Background: a loader's crossbeam is pushed along its rails by an air cylinder at each end. The cylinders lie lower than the beam, and this part carries their force up to it.

Requirements, from the beam's end face (x outward) and its underside (z up):
- Beam: aluminium, 16 mm high, its edges chamfered 0.5 mm; its rear face is flat and can be drilled.
- Cylinder rod: axis at x 12, z -58, square to the beam's rear face. Its shoulder is level with that face, and its M8 thread reaches 20 mm beyond.
- Force: 295 N, pushing and pulling, many hundred times a shift.
- A rail block under the beam fills everything inward of x -12 below z 0; its end cap, 1 mm lower, stands 1.5 mm proud of the beam's rear face.
- It must fit at either end of the beam.
- 300 a year.

The rod pushes 58 mm below the beam, so the plate works as a bracket in bending. I cut it from 12 mm S235 and drill it.

Its upper part is 58 mm long and as high as the beam, lies on the beam's rear face over 32 mm, and takes two M5 screws 18 mm apart. The lower part hangs down 78 mm from the beam's underside and starts at x -8, which clears the rail block by 4 mm, less the 3.5 mm fillet in the corner. It is 34 mm wide.

At the beam's lower edge the moment is 295 x 58 = 17 N m; on 34 x 12 mm that gives 21 N/mm². The screws have the harder job. The plate pries about the beam's top edge, which the chamfer leaves 7.5 mm above them: 295 x 73.5 / 7.5 = 2.9 kN, more than half of it on the outer one, as the rod stands beyond both. M5 carries that, but they must be tightened properly.

An 8.5 mm hole gives the rod some freedom to line up. The plate is flat, so turned over it fits the other end.

The model, in CadQuery:

```python
"""Push plate, drawn where it sits in the machine: the beam's end face is at x 460, its rear face at y -49 and its underside at z 798."""

import cadquery as cq


def mid(span):
    return (span[0] + span[1]) / 2


def size(span):
    return span[1] - span[0]


CLEARANCE = {3: 3.4, 4: 4.5, 5: 5.5, 6: 6.6, 8: 9, 10: 11}
RAIL_15_TOP = 28
TABLE_Z = (660, 670)
TABLE_TOP = TABLE_Z[1]
RISER_Z = (TABLE_TOP, 770)
SHUTTLE_Y = (-107, -49)
SHUTTLE_Z = (RISER_Z[1] + RAIL_15_TOP, 814)
PUSH_SIDE = 40
PUSH_AT = (472, 740)
PUSH_PLATE_Y = (SHUTTLE_Y[1], -37)
PUSH_PLATE_X, PUSH_PLATE_TOE = (452, 486), 428
PUSH_PLATE_SCREWS = [(x, mid(SHUTTLE_Z)) for x in (435, 453)]

(inner, outer), low, (under, top) = PUSH_PLATE_X, PUSH_AT[1] - PUSH_SIDE / 2, SHUTTLE_Z
middle = mid(PUSH_PLATE_Y)
section = cq.Workplane("XZ", origin=(0, PUSH_PLATE_Y[0], 0))

plate = (
    section
    .polyline([(PUSH_PLATE_TOE, under), (inner, under), (inner, low), (outer, low), (outer, top), (PUSH_PLATE_TOE, top)])
    .close()
    .extrude(-size(PUSH_PLATE_Y))
    .edges(cq.selectors.NearestToPointSelector((inner, middle, under)))
    .fillet(3.5)
    .edges(cq.selectors.NearestToPointSelector((outer, middle, top)))
    .fillet(14)
    .copyWorkplane(section)
    .pushPoints([PUSH_AT])
    .hole(8.5)
    .copyWorkplane(section)
    .pushPoints(PUSH_PLATE_SCREWS)
    .hole(CLEARANCE[5])
)

# A piece drawn from the machine's sizes gets its origin in the middle of its underside; datum is where that lies in the machine.
datum = cq.Vector(mid((PUSH_PLATE_TOE, outer)), middle, low)
result = plate.translate(-datum)
```
